The back of a drive cage needs a panel that keeps fingers out and lets warm air escape. Inside, a motor and its electronics turn up to 150 W into heat.

The opening is 200 mm wide and 797 mm high, between two uprights and two level bars. Each has a slot in the middle of its inner face, 8 mm wide at the mouth and 12 mm deep, lined with a rubber panel seal. The panel is slid down between the uprights before the top bar goes on.

The nearest moving part passes 50 mm inside the panel. ISO 13857 applies for fingers. The panel carries no load except a hand leaning on it. It must not rattle or corrode in damp air. Build 12 a year.

Air and fingers pull in opposite directions, so the opening size comes first. For square openings up to 10 mm, ISO 13857 asks 25 mm to the hazard, and there are 50 mm. So the holes are 10 mm square at 15 mm pitch, which opens 44% of the perforated field.

The sheet is 216 x 813 mm and reaches 8 mm into each slot, short of the 12 mm depth, so it never jams on the bottom. The grid is 12 by 52 holes. It leaves a plain band of 11 to 12.5 mm inside the frame, so no hole runs under a seal.

It is 2 mm 5052-H32 aluminium, anodised. One square tool punches all 624 holes, which is quicker than cutting each outline. The edges stay flat, as the slots stiffen all four sides.

CAD program (CadQuery, mm):

```python
"""Rear grille."""

import cadquery as cq

MODULE = 40
CAP_T = 3
CAGE_WIDTH = 280
CAGE_H = 880
GUARD_H = CAGE_H - CAP_T - 2 * MODULE
GUARD_LAP = 8
GRILLE_T = 2
GRILLE_HOLE = 10
GRILLE_PITCH = 15
REAR_BAR = CAGE_WIDTH - 2 * MODULE


def grid(width, height):
    """How many square holes an opening takes, across and up."""
    return int((width - 10) // GRILLE_PITCH), int((height - 10) // GRILLE_PITCH)


size = REAR_BAR + 2 * GUARD_LAP, GUARD_H + 2 * GUARD_LAP
counts = grid(REAR_BAR, GUARD_H)

result = (
    cq.Workplane("XY")
    .rect(*size)
    .rarray(GRILLE_PITCH, GRILLE_PITCH, *counts)
    .rect(GRILLE_HOLE, GRILLE_HOLE)
    .extrude(GRILLE_T)
)
```
